This gear turns a steering horn with 1.77 N m at stall, the horn's link pulling 88 N; 5,000 are made a year. Heights are from the deck it turns over. A nine-tooth pinion, module 0.4, 20 degrees, shift +0.35, with teeth from 0.05 to 6.15 mm, drives it at 4.67 to 1 from 10.2 mm away; above, a wheel at 6.15 mm leaves a 3.57 mm radius. A 6 x 10 x 2.5 mm bearing on a fixed post lies at 0.5 to 3 mm, another at 7.9 to 10.4 mm with its outer ring in the cover. Over that one, up to 11.25 mm, a 6 x 0.8 mm O-ring in a 7.4 mm bore of the cover seals on the gear's shaft. A sensor blade, 3 x 1.6 mm, slit and 0.3 mm off the axis, rises to 6.2 mm. A deck groove of 6.4 mm radius, 2.4 mm wide and 1.7 mm deep, with round ends centred at ±105 degrees, must stop it at ±95. The horn has a 25-tooth, 5.9 mm socket and M3 screw, and must clear a collar at 11.5 mm.

The spline's pitch is 0.74 mm, finer than a module 0.3 hob cuts. A separate splined shaft would add a joint carrying the full torque. So spline, neck, lug and sensor socket are moulded in one piece of 16MnCr5, with 0.04 mm of draft on the spline's diameter. The 42 gear teeth are hobbed, then case-hardened.

- The gear is 5.1 mm wide and 17.32 mm across. The lower bearing presses into a 9.995 mm seat inside it, which saves height.
- A 6.6 mm neck passes the wheel above and forms the upper bearing's shoulder. A 0.5 mm fillet at its foot guards against cracks in the quench.
- The journal is 5.99 mm, so the upper bearing slides on.
- The socket is 1.56 mm wide and pinches the slit blade by 0.04 mm, which removes play.
- The lug spans ±10 degrees plus rounded ends, and clears the groove's floor by 0.25 mm.
- The spline starts 0.1 mm above the collar, so no horn rubs.

The model, in build123d:

```python
"""Output gear. The model's z = 0 is the underside of its toothed wheel, 0.4 mm above the deck.
The constants that end in _Z are heights from the underside of the case, where the deck is at 15 mm."""

from math import acos, cos, degrees, pi, radians, sin, tan
from typing import NamedTuple
from build123d import *

LEAD_IN = 0.3  # of seats and pockets


class Teeth(NamedTuple):
    module: float
    count: int
    shift: float
    topping: float = 0  # the tips are turned back so far, which leaves them a land
    backlash: float = 0.015

    @property
    def tip_d(self):
        return self.module * (self.count + 2 + 2 * self.shift) - 2 * self.topping

    @property
    def root_d(self):
        return self.module * (self.count - 2.5 + 2 * self.shift)


PRESSURE_ANGLE = 20
OUTPUT_WHEEL = Teeth(0.4, 42, -0.35)


def polar(origin, length, angle):
    return (origin[0] + length * cos(radians(angle)), origin[1] + length * sin(radians(angle)))


BORE_EDGE = 0.1  # lead-in of small bores
BEARING_W = 2.5
LOWER_SEAT_D = 9.995  # M6, ground; the only pressed ring, and it is pressed by itself on the bench
JOURNAL_D = 5.99
LOWER_BEARING_Z, UPPER_BEARING_Z = 15.5, 22.9
OUTPUT_Z, OUTPUT_T, NECK_D = 15.4, 5.1, 6.6
SPLINE_TEETH, SPLINE_D, SPLINE_ROOT_D, SPLINE_LAND = 25, 5.9, 5.3, 3  # the standard 25T servo spline; lands in degrees
SPLINE_Z, TIP_Z, TIP_EDGE = 26.6, 30.8, 0.35  # the spline's foot stands over the cover's collar, so no horn rubs
SPLINE_TAPER = 0.04  # draft for the mould
HORN_THREAD, HORN_THREAD_L = 3, 5  # M3 for the horn's screw
HORN_DRILL_D, HORN_DRILL_L, DRILL_POINT = 2.5, 5.85, 0.75
NECK_FILLET = 0.5  # against cracks in the quench
RING_RELIEF_D, RING_RELIEF_H = 9, 0.3  # clears the lower bearing's inner ring
SOCKET_L, SOCKET_W, SOCKET_DEPTH = 4.6, 1.56, 3.1  # pinches the potentiometer's slit blade by 0.04, so that it has no play
KEY_OFFSET = 0.3  # blade and socket lie off the axis and fit one way only
STOP_R = 6.4
STOP_GROOVE_W = 2.4
LUG_W, LUG_ANGLE, LUG_Z = 2, 10, 13.55  # and a lug under the gear, whose ends have the radius of the groove's
UP = (Align.CENTER, Align.CENTER, Align.MIN)
DOWN = (Align.CENTER, Align.CENTER, Align.MAX)


def level(z):
    return Plane.XY.offset(z)


def edges_at(part, z):
    return part.edges().filter_by_position(Axis.Z, z - 0.001, z + 0.001).filter_by(Plane.XY)


def rounds_at(part, z, d):
    return [e for e in edges_at(part, z).filter_by(GeomType.CIRCLE) if abs(2 * e.radius - d) < 0.001]


def gear_outline(teeth):
    """Involute teeth with round roots; one tooth points along +X."""
    angle = radians(PRESSURE_ANGLE)
    base, tip, root = teeth.module * teeth.count / 2 * cos(angle), teeth.tip_d / 2, teeth.root_d / 2
    thickness = teeth.module * (pi / 2 + 2 * teeth.shift * tan(angle)) - teeth.backlash
    involute = lambda a: tan(a) - a
    half = lambda r: degrees(thickness / (teeth.module * teeth.count) + involute(angle) - involute(acos(min(base / r, 1))))
    foot, pitch = root + 0.25 * teeth.module, 360 / teeth.count
    radii = [foot + (tip - foot) * k / 5 for k in range(6)]
    with BuildSketch() as outline:
        with BuildLine():
            for turn in (k * pitch for k in range(teeth.count)):
                rise = [polar((0, 0), r, turn - half(r)) for r in radii]
                fall = [polar((0, 0), r, turn + half(r)) for r in reversed(radii)]
                Spline(rise)
                ThreePointArc(rise[-1], polar((0, 0), tip, turn), fall[0])
                Spline(fall)
                ThreePointArc(fall[-1], polar((0, 0), max(root, foot - foot * radians(pitch / 2 - half(foot)) * 0.7), turn + pitch / 2), polar((0, 0), foot, turn + pitch - half(foot)))
        make_face()
    return outline.sketch


def spline_corners(less=0):
    pitch = 360 / SPLINE_TEETH
    tooth = ((SPLINE_ROOT_D, SPLINE_LAND - pitch), (SPLINE_D, -SPLINE_LAND), (SPLINE_D, SPLINE_LAND), (SPLINE_ROOT_D, pitch - SPLINE_LAND))
    return [polar((0, 0), (d - less) / 2, k * pitch + angle / 2) for k in range(SPLINE_TEETH) for d, angle in tooth]


def lug_outline():
    with BuildSketch() as outline:
        with BuildLine(mode=Mode.PRIVATE):
            arc = CenterArc((0, 0), STOP_R, -LUG_ANGLE, 2 * LUG_ANGLE)
        SlotArc(arc, STOP_GROOVE_W)
        Circle(STOP_R + LUG_W / 2, mode=Mode.INTERSECT)
        Circle(STOP_R - LUG_W / 2, mode=Mode.SUBTRACT)
    return outline.sketch


def socket_outline(grow=0):
    with BuildSketch() as outline:
        with Locations((0, KEY_OFFSET)):
            SlotOverall(SOCKET_L + 2 * grow, SOCKET_W + 2 * grow)
    return outline.sketch


def spline():
    """At its height on the output gear."""
    tip, r = TIP_Z - OUTPUT_Z, SPLINE_D / 2
    with BuildPart() as teeth:
        with BuildSketch(level(SPLINE_Z - OUTPUT_Z)):
            Polygon(*spline_corners(), align=None)
        with BuildSketch(level(tip)):
            Polygon(*spline_corners(SPLINE_TAPER), align=None)
        loft(ruled=True)
        with BuildSketch(Plane.XZ):
            Polygon((r - TIP_EDGE, tip), (r + TIP_EDGE, tip - 2 * TIP_EDGE), (r + TIP_EDGE, tip), align=None)
        revolve(axis=Axis.Z, mode=Mode.SUBTRACT)
    return teeth.part


def socket():
    """The room for the potentiometer's blade with its lead-in, at its height in the output gear."""
    mouth = LOWER_BEARING_Z + BEARING_W + RING_RELIEF_H - OUTPUT_Z
    with BuildPart() as room:
        with BuildSketch(level(mouth)):
            add(socket_outline())
        extrude(amount=SOCKET_DEPTH)
        with BuildSketch(level(mouth)):
            add(socket_outline(LEAD_IN))
        extrude(amount=LEAD_IN, taper=45)
    return room.part


tip, foot, seat_floor = TIP_Z - OUTPUT_Z, SPLINE_Z - OUTPUT_Z, LOWER_BEARING_Z + BEARING_W - OUTPUT_Z
with BuildPart() as gear:
    add(spline())
    extrude(gear_outline(OUTPUT_WHEEL), amount=OUTPUT_T)
    Cylinder(NECK_D / 2, UPPER_BEARING_Z - OUTPUT_Z, align=UP)
    fillet(rounds_at(gear, OUTPUT_T, NECK_D), NECK_FILLET)
    Cylinder(JOURNAL_D / 2, foot - LEAD_IN, align=UP)
    with Locations((0, 0, foot)):
        Cone(JOURNAL_D / 2, SPLINE_D / 2, LEAD_IN, align=DOWN)
    with Locations((0, 0, tip)):
        CounterSinkHole(HORN_THREAD / 2, HORN_THREAD / 2 + BORE_EDGE, HORN_THREAD_L, counter_sink_angle=90)
        Hole(HORN_DRILL_D / 2, HORN_DRILL_L)
    with Locations((0, 0, tip - HORN_DRILL_L)):
        Cone(0, HORN_DRILL_D / 2, DRILL_POINT, align=DOWN, mode=Mode.SUBTRACT)
    # from below: the lower bearing's seat, the potentiometer's socket and the stop lug
    Cylinder(LOWER_SEAT_D / 2, seat_floor, align=UP, mode=Mode.SUBTRACT)
    Cylinder(RING_RELIEF_D / 2, seat_floor + RING_RELIEF_H, align=UP, mode=Mode.SUBTRACT)
    chamfer(rounds_at(gear, 0, LOWER_SEAT_D), LEAD_IN)
    add(socket(), mode=Mode.SUBTRACT)
    extrude(lug_outline(), amount=LUG_Z - OUTPUT_Z, dir=(0, 0, 1))

result = gear.part
```
